Design the fixed barrel of a micrometer head with 13 mm of travel. Measure from the mounting lug's front face, positive toward the thimble.

- Lug: 9.5 mm bore, 6 mm thick. An M9 × 0.5 nut, 3.5 mm long, clamps from behind.
- Spindle, hardened steel: plain 4.47 mm toward the tip; M6 × 0.5 thread from 5.5 to 29.5 at mid travel. It moves 6.5 mm in and up to 13 mm out, and pushes with 20 N.
- Scale sleeve: 8.8 mm bore, bonded on, from 0.6 to 16.4.
- Thimble: 10.6 mm bore; its hub must stop on the barrel at 23.5 when fully in.
- Wear ring: M8.5 × 0.5 from 18.2 to 21.2, then a cone from 7.8 mm diameter at 22 to 7.0 at 23.5. Tightening it must take up thread play.

Lightly oiled; 500 a year.

A hardened steel spindle runs well in phosphor bronze, so the stem is turned from that, with guide bore and feed thread in one chucking to share an axis. The outside is nickel plated; bores and threads stay bare.

A 10.4 mm collar bears on the lug's front, and a 9.45 mm shank fills its bore. The nut thread's relief lies inside the lug, so the nut meets full thread.

The guide bore is 4.5 mm. The feed thread runs from −2 to 23.5. With the spindle 13 mm out, 5 mm stay engaged, which is ten turns.

Two crossed slits, 0.5 mm wide and 11 mm long, split the tail into four springy fingers. The ring's cone presses them onto the spindle's thread. The sleeve's seat is 8.75 mm, a slip fit for bonding, and the tail thread is smaller so the sleeve slides over it.

The model, in build123d:

```python
"""Stem."""

from build123d import *

FINE = 0.5  # pitch of the micrometer's threads
RELIEF_W, RELIEF_DEPTH = 1.1, 0.35  # thread run-out
CHAMFER = 0.5
MOUTH = 0.2
LUG_T = 6
STEM_D = 9.5
SLIP = 0.05
NUT_L = 3.5
NUT_THREAD = 9
SLEEVE_D = 10.4
SLEEVE_BORE = 8.8
COLLAR_L = 0.6
TAIL_THREAD, TAIL_AT, TAIL_THREAD_END, TAIL_END, SLIT_W = 8.5, 12.5, 20.8, 23.5, 0.5  # slit into four springy fingers
CONE_AT, CONE_D0, CONE_D1 = 22, 7.8, 7
SPINDLE_D = 4.5
FEED_THREAD = 6
STEM_THREAD_AT = -2


def section(*points):
    """Half section of a turned piece, as (radius, z)."""
    with BuildSketch(Plane.XZ) as half:
        Polygon(*points, align=None)
    return half.sketch


def stud(d, tip, shoulder):
    """Section points of a male thread, from its chamfered tip to the relief at its shoulder."""
    way, r = (1 if shoulder > tip else -1), d / 2
    return [(r - RELIEF_DEPTH, tip), (r, tip + way * RELIEF_DEPTH), (r, shoulder - way * RELIEF_W),
            (r - RELIEF_DEPTH, shoulder - way * RELIEF_W), (r - RELIEF_DEPTH, shoulder)]


nose, shank, r, seat = -LUG_T - NUT_L, RELIEF_W - LUG_T, (STEM_D - SLIP) / 2, (SLEEVE_BORE - SLIP) / 2
with BuildPart() as stem:
    revolve(section((0, nose), *stud(NUT_THREAD, nose, shank), (r, shank), (r, 0), (SLEEVE_D / 2, 0), (SLEEVE_D / 2, COLLAR_L),
                    (seat, COLLAR_L), (seat, TAIL_AT - CHAMFER), (seat - MOUTH, TAIL_AT),
                    *reversed(stud(TAIL_THREAD, TAIL_THREAD_END, TAIL_AT)),
                    (CONE_D0 / 2, CONE_AT), (CONE_D1 / 2, TAIL_END), (0, TAIL_END)))
    Hole(SPINDLE_D / 2)
    with Locations((0, 0, TAIL_END)):
        Hole((FEED_THREAD - FINE) / 2, TAIL_END - STEM_THREAD_AT + 2 * FINE)
        Hole(FEED_THREAD / 2, TAIL_END - STEM_THREAD_AT)
        with PolarLocations(0, 2, angular_range=180):
            Box(SLEEVE_D, SLIT_W, 2 * (TAIL_END - TAIL_AT), mode=Mode.SUBTRACT)

result = stem.part
```
